- Brings a motor's power leads from the top of its housing to a cable socket. Datum: a point on the housing's flat top; forward is toward the pulley.
- Housing: four M4 threads, 17 mm to each side, 17 mm behind and 15 mm in front of the datum. Lead hole 6 mm behind; earth screw 9 mm in front. The flat is 56 mm wide and ends 27 mm behind.
- Socket: flange 41 mm square, four M3 on a 31.8 mm square; barrel 32.2 × 10.8 mm, contacts 6.4 mm longer. Flat gasket, 0.8 mm when squeezed.
- Plug: 42 mm across, 99 mm long from the socket's seat. Nothing may rise more than 75 mm above the housing. Another plug stands 66 mm behind the datum.
- Six leads, the thickest 3.2 mm, bend inside.
- The part must be earthed through its seat. IP65.
- 1,500 a year.

An upright plug would end at least 116 mm above the housing, 99 mm of its own and 17.2 mm for the barrel and contacts below it, past the 75 mm allowed, and another plug blocks the way to the rear. So the socket faces forward, its axis 31.8 mm above the housing. The 42 mm plug ring then has 10.8 mm of finger room below it.

This hollow elbow is a gravity die casting in A356. One slide forms the room for the leads from below, another the socket's bore from the front. Tower walls are about 4 mm.

The foot is 42 mm square. Its four corners stand 0.8 mm proud of the gasket's seat and rest on bare metal. They earth the base and squeeze a 1 mm gasket by a fifth.

The tower is notched beside the screws. The rear pair is reached straight from above. The front pair lies under a closed roof and takes a short angled key.

The nose is bored to 32.5 mm, 10.4 mm deep, for the barrel; a 23.4 mm way behind it clears the contacts. The M3 holes are tapped round it.

The model, in build123d:

```python
"""Connector base. The origin is in the gasket's seat, 0.8 above the datum on the housing; x runs to the rear, z up."""

import functools
import math
from build123d import *

STOCK = 1.5
DRAFT = 2
SHOW_DRAFT = 1  # on the outer faces
GASKET_GAP = 0.8
PITCH = {2.5: 0.45, 3: 0.5, 4: 0.7, 5: 0.8, 6: 1, 8: 1.25, 12: 1.5}
CLEAR = {2.5: 2.9, 3: 3.4, 4: 4.5, 6: 6.6, 8: 9}
FOOT, FOOT_T, FOOT_CORNER, FOOT_STOCK = 42, 4, 4, 2
FOOT_SCREWS = [(17, 17), (-15, 17), (-15, -17), (17, -17)]  # the front pair stands 2 further back, where a short key passes the socket's barrel
LAND = 27.5  # x + y beyond which the foot's bare corners stand on the bare housing: they earth the base and set the gasket's squeeze
TOWER_L, TOWER_W, TOWER_H, TOWER_WALL = 38, 39, 50, 4
NOSE_X, NOSE, NOSE_T, POWER_Z = -30, 42, 7, 31
REAR_NOTCH, FRONT_NOTCH, FRONT_NOTCH_H, NOTCH_R = (10.5, 11.5), (-11, 12.5), 36, 5
NOSE_BORE, NOSE_BORE_L, NOSE_WAY, NOSE_WAY_L, NOSE_TAP = 32.5, 10.4, 23.4, 24, (3, 8.5, 10)  # the cut-out of MIL-C-5015 size 22
NOSE_CORE, NOSE_COLLAR, NOSE_COLLAR_X, NOSE_NECK = 19, 36.5, -17.5, 28.4  # the walls round the socket's barrel and contacts
POWER_SOCKET = (41, 4, 31.8, 34.9, 25.4 / 18, 22)  # MIL-C-5015 shell size 22


def polar(radius, angle):
    return radius * math.cos(math.radians(angle)), radius * math.sin(math.radians(angle))


def lean(length, angle=DRAFT):
    """What draft takes over a length."""
    return length * math.tan(math.radians(angle))


def blend(before, corner, after):
    """Start, middle and end of the arc that rounds a corner (u, v, radius)."""
    tip, radius = Vector(*corner[:2]), corner[2]
    a, b = (Vector(*before[:2]) - tip).normalized(), (Vector(*after[:2]) - tip).normalized()
    half = math.acos(a.dot(b)) / 2
    return tip + a * (radius / math.tan(half)), tip + (a + b).normalized() * (radius / math.sin(half) - radius), tip + b * (radius / math.tan(half))


def outline(corners, plane=Plane.XY):
    """A face through the corners; a third number rounds that corner."""
    turns = [blend(corners[k - 1], c, corners[(k + 1) % len(corners)]) if len(c) > 2 else (Vector(*c),) for k, c in enumerate(corners)]
    edges = []
    for turn, following in zip(turns, turns[1:] + turns[:1]):
        if len(turn) > 1:
            edges.append(Edge.make_three_point_arc(*turn))
        if (following[0] - turn[-1]).length > 1e-6:
            edges.append(Edge.make_line(turn[-1], following[0]))
    face = Face(Wire(edges))
    return plane.location * (face if face.normal_at().Z > 0 else -face)


def section(corners):
    """Half a section through the axis, from (radius, z) corners."""
    return outline(corners, Plane.XZ)


def inset(corners, amount):
    """The same anticlockwise outline, drawn in by an amount."""
    moved = []
    for before, corner, after in zip(corners[-1:] + corners, corners, corners[1:] + corners[:1]):
        a, b = (Vector(*corner[:2]) - Vector(*before[:2])).normalized(), (Vector(*after[:2]) - Vector(*corner[:2])).normalized()
        point = Vector(*corner[:2]) + Vector(-a.Y - b.Y, a.X + b.X) * (amount / (1 + a.dot(b)))
        moved.append((point.X, point.Y, *[r - math.copysign(amount, a.cross(b).Z) for r in corner[2:]]))
    return moved


def drafted(corners, plane, length, angle=DRAFT):
    """Both ends of a body that narrows by its draft along the plane's normal, to be lofted."""
    return [outline(corners, plane), outline(inset(corners, lean(abs(length), angle)), plane.offset(length))]


def tapped_hole(d, thread, drilled):
    """The section of a blind tapped hole that goes down from z = 0."""
    core = (d - PITCH[d]) / 2
    return section([(0, 0), (d / 2, 0), (d / 2, -thread), (core, -thread), (core, -drilled), (0, -drilled - core * math.tan(math.radians(20)))])


def tap(d, thread, drilled):
    with BuildPart() as hole:
        revolve(tapped_hole(d, thread, drilled), Axis.Z)
    return hole.part


def square(spacing):
    return [(a * spacing / 2, b * spacing / 2) for a, b in ((1, 1), (-1, 1), (-1, -1), (1, -1))]


SOCKET_AXIS = Axis((0, 0, POWER_Z), (1, 0, 0))


def base_room():
    """The plan of the room inside the base, at its foot."""
    end, side = TOWER_L / 2 - TOWER_WALL, TOWER_W / 2 - TOWER_WALL
    front, rear, slim = FRONT_NOTCH[0] + TOWER_WALL, REAR_NOTCH[0] - TOWER_WALL, FRONT_NOTCH[1] - TOWER_WALL
    half = [(-end, slim, 3), (front, slim, 3), (front, side, 3), (rear, side, 3), (rear, slim, 3), (end, slim, 3)]
    return [(x, -y, r) for x, y, r in half] + half[::-1]


def about_socket(contour):
    """Half a section through the socket's axis, from (x, radius) corners."""
    return outline([(contour[0][0], 0), *contour, (contour[-1][0], 0)], Plane((0, 0, POWER_Z), x_dir=(1, 0, 0), z_dir=(0, 0, -1)))


def gasket_seat(reach):
    """The corners of the square that stands on its tip between the foot's lands."""
    return [polar(reach, angle) for angle in (0, 90, 180, 270)]


def base_cores():
    """What the two slides form."""
    with BuildPart() as foot:
        loft(drafted(base_room(), Plane.XY.offset(-FOOT_STOCK), TOWER_H - TOWER_WALL + FOOT_STOCK, 1.5))
        fillet(foot.faces().sort_by(Axis.Z)[-1].edges(), 1.5)
    mouth, floor, end = NOSE_BORE / 2 - STOCK, NOSE_X + NOSE_BORE_L - STOCK, TOWER_WALL - TOWER_L / 2 + 4
    with BuildPart() as nose:
        revolve(about_socket([(NOSE_X - STOCK, mouth), (floor, mouth - lean(NOSE_BORE_L), 1.5), (floor, NOSE_CORE / 2, 1.5), (end, NOSE_CORE / 2 - lean(end - floor))]), SOCKET_AXIS)
    return foot.part, nose.part


@functools.cache
def solid_connector_base():
    back, nose, chin = TOWER_L / 2, NOSE_X + NOSE_T, POWER_Z - NOSE / 2
    with BuildPart() as half:
        loft(drafted([(-back, 1), (back, 1), (back, TOWER_H, 1.5), (nose - 2, TOWER_H), (nose - 2, chin + 2), (-back, chin + 2, 1.5)], Plane.XZ, TOWER_W / 2, SHOW_DRAFT))
        x, y = REAR_NOTCH
        extrude(outline([(x, -y, NOTCH_R), (x - lean(FOOT - y), -FOOT), (FOOT, -FOOT), (FOOT, -y - lean(FOOT - x))]), amount=2 * TOWER_H, both=True, mode=Mode.SUBTRACT)
        roof = half.faces().sort_by(Axis.Z)[-1].edges()
        fillet([edge for edge in roof if edge.center().Y < -REAR_NOTCH[1] and edge.center().X > 0 or edge.center().Y < 0.1 - TOWER_W / 2], 1.4)
        x, y = FRONT_NOTCH
        loft(drafted([(nose - 3, 0), (x, 0), (x, FRONT_NOTCH_H, 3), (nose - 3, FRONT_NOTCH_H)], Plane.XZ.offset(FOOT / 2), y - FOOT / 2), mode=Mode.SUBTRACT)
        loft(drafted([(NOSE_X - STOCK, chin), (nose, chin), (nose, chin + NOSE), (NOSE_X - STOCK, chin + NOSE)], Plane.XZ, NOSE / 2, SHOW_DRAFT))
        fillet(half.faces().sort_by(Axis.Y)[0].edges().sort_by(Axis.Z)[::3], 3)
        revolve(about_socket([(nose - 1, NOSE_COLLAR / 2), (NOSE_COLLAR_X, NOSE_COLLAR / 2), (NOSE_COLLAR_X + 0.2, NOSE_NECK / 2), (x + 2, NOSE_NECK / 2)]), SOCKET_AXIS)
        split(bisect_by=Plane.XZ)
        edge = FOOT / 2 - lean(FOOT / 2, SHOW_DRAFT)
        with BuildPart() as foot:
            extrude(outline([(-FOOT / 2, 0), (-edge, -FOOT / 2, FOOT_CORNER), (edge, -FOOT / 2, FOOT_CORNER), (FOOT / 2, 0)]), amount=2 * FOOT_T, both=True)
            split(bisect_by=Plane((0, 3.5 - FOOT_SCREWS[0][1], FOOT_T), z_dir=(0, lean(1, 0.6), -1)))  # the least draft, under the screws' heads
            split(bisect_by=Plane((0, 0, -FOOT_STOCK), z_dir=(0, lean(1, SHOW_DRAFT), 1)))
        mirror(about=Plane.XZ)
    return half.part


def cast_connector_base():
    with BuildPart() as casting:
        add(solid_connector_base())
        add(base_cores(), mode=Mode.SUBTRACT)
    return casting.part


face = Plane((NOSE_X, 0, POWER_Z), x_dir=(0, -1, 0), z_dir=(-1, 0, 0))
with BuildPart() as base:
    add(cast_connector_base())
    split(bisect_by=Plane.XY.offset(-GASKET_GAP))
    extrude(outline(gasket_seat(LAND)), amount=-FOOT_STOCK, mode=Mode.SUBTRACT)
    split(bisect_by=face, keep=Keep.BOTTOM)
    with Locations(*[(x, y, FOOT_T + 1) for x, y in FOOT_SCREWS]):
        Hole(CLEAR[4] / 2, FOOT_T + 2)
    with Locations(face):
        CounterBoreHole(NOSE_WAY / 2, NOSE_BORE / 2, NOSE_BORE_L, NOSE_WAY_L)
        with Locations(*square(POWER_SOCKET[2])):
            add(tap(*NOSE_TAP), mode=Mode.SUBTRACT)

result = base.part
```
